- Gathers the current of four 400 V feeders, 227 A each, and takes it to the next panel. Each substation has four conductors: three phases and neutral.
- Datum: middle of the feeder panel (x), mid-height of the conductor (z).
- Feeders: M8 screws from the front, 5 above mid-height, at x −240, −80, 80 and 240. The phase decides whether they sit there or 35 to either side.
- Outgoing bars, 80 wide, joined by four M12 on a 40 mm square. Their middles are at x −820, −920, −1020 or −1120, one for each conductor.
- Supports 16 thick at x ±390. An insulating cover stands at x 402.
- Conductors lie one above the other, 100 apart. Short circuit: 35 kA peak.
- 800 a year.

Four conductors differ only in which holes they use. I drill every bar for all of them: sixteen 13.5 mm holes for the outgoing joints and twelve M8 threads for the feeders. One part then replaces four, and nobody can fit the wrong one. The cost is some lost copper at the unused joints.

The section is 80 x 8 mm. Full current is 909 / 640 = 1.4 A/mm²; across two joint holes it is 909 / 424 = 2.1 A/mm².

The bar stands on edge, so a short circuit pushes along its 80 mm depth. At 100 mm spacing the force on thin conductors would be 2.12 N/mm. These bars are 80 deep with only 20 mm between their edges, which adds 15%: 2.44 N/mm. Over the 780 mm between supports that bends it to only 22 MPa.

It is 1561 mm long and ends 1 mm before the cover. Threads in the copper mean that no nut has to be held behind it at the feeders. It is sawn from stock bar and left bare, with greased joints.

The part in CadQuery (millimetres):

```python
"""LV busbar."""

import cadquery as cq

SKIN = 2
CLEAR = {4: 4.5, 4.8: 5.5, 5: 5.5, 6: 6.6, 8: 9, 10: 11, 12: 13.5, 16: 17.5, 20: 20.5}
CABINET_W = 800
FEEDERS, FEEDER_PITCH = 4, 160
BAR_W = 80
BAR_T = 8
INNER_W = CABINET_W - 2 * SKIN
DROPPER_X = (-220, -120, -20, -320)  # a, b, c, n in the incomer panel
FEEDER_POLE = 35


def about(size, middle=0):
    return middle - size / 2, middle + size / 2


def row(count, pitch, middle=0):
    return [middle + (i - (count - 1) / 2) * pitch for i in range(count)]


def grid(us, vs):
    return [(u, v) for u in us for v in vs]


def bar_end(u=0, v=0):
    """Bar end 80: four holes about a middle that lies 40 from the end."""
    return grid(about(40, u), about(40, v))


FEEDER_X = row(FEEDERS, FEEDER_PITCH)
LEFT = min(DROPPER_X) - BAR_W / 2 - CABINET_W
RIGHT = INNER_W / 2 + 3

result = (
    cq.Workplane("XZ")
    .moveTo((LEFT + RIGHT) / 2, 0)
    .rect(RIGHT - LEFT, BAR_W)
    .extrude(-BAR_T)
    .pushPoints([spot for x in DROPPER_X for spot in bar_end(x - CABINET_W)])
    .hole(CLEAR[12])
    .pushPoints([(x, 5) for feeder in FEEDER_X for x in row(3, FEEDER_POLE, feeder)])
    .hole(8)
)
```
